A lift-off roof is held to a clear acrylic enclosure by magnets at its four corners, and this part carries one magnet in the corner of either body or roof: eight per enclosure, 2,400 a year. Its datum is the inside corner of two walls at right angles, at the rim.

The magnet is a bought disc, 6 mm in diameter and 2 mm thick, facing an identical one across the seam. A pair pulls with about 1.3 N when 2.4 mm apart, and that distance is wanted. The part is fitted 0.2 mm back from the rim, so that only the rims touch. It may reach 20 mm along each wall and 7 mm from the rim. Mist and condensation run down the walls.

Of the 2.4 mm between the discs, the two set-backs use 0.4, which leaves 1 mm of material in front of each. That sets the main feature: a blind pocket that opens away from the seam, with a 1 mm floor toward it. The floor takes the magnet's pull, so the glue does not, and it keeps water off the disc.

The block is a quarter disc of acrylic, 13 mm in radius and 4 mm thick. Its two straight sides are cemented to the walls, 13 x 4 = 52 mm² each, ample for 1.3 N. The round side leaves the opening free for a hand.

The pocket is 6.15 mm wide and 3 mm deep, centred 5 mm from both walls, with room for epoxy round and behind the disc. Pocket and outline are routed with one cutter, and the depth is counted from the board, so the floor stays 1 mm whatever the sheet measures.

The part in CadQuery (millimetres):

```python
"""Corner block. A quarter disc; its face at z = 0 looks toward the seam, and its pocket opens the other way."""

import cadquery as cq

GLUE_PLAY = 0.15  # room for epoxy round a disc
MAGNET_D = 6
BLOCK_R, BLOCK_H = 13, 4
POCKET_INSET = 5  # from both walls
POCKET_FLOOR = 1  # toward the seam: it bears the disc's pull and keeps water off

block = (
    cq.Workplane("XY")
    .cylinder(BLOCK_H, BLOCK_R, angle=90, centered=(True, True, False))
    .faces(">Z")
    .workplane(origin=(POCKET_INSET, POCKET_INSET, BLOCK_H))
    .hole(MAGNET_D + GLUE_PLAY, BLOCK_H - POCKET_FLOOR)
)

result = block
```
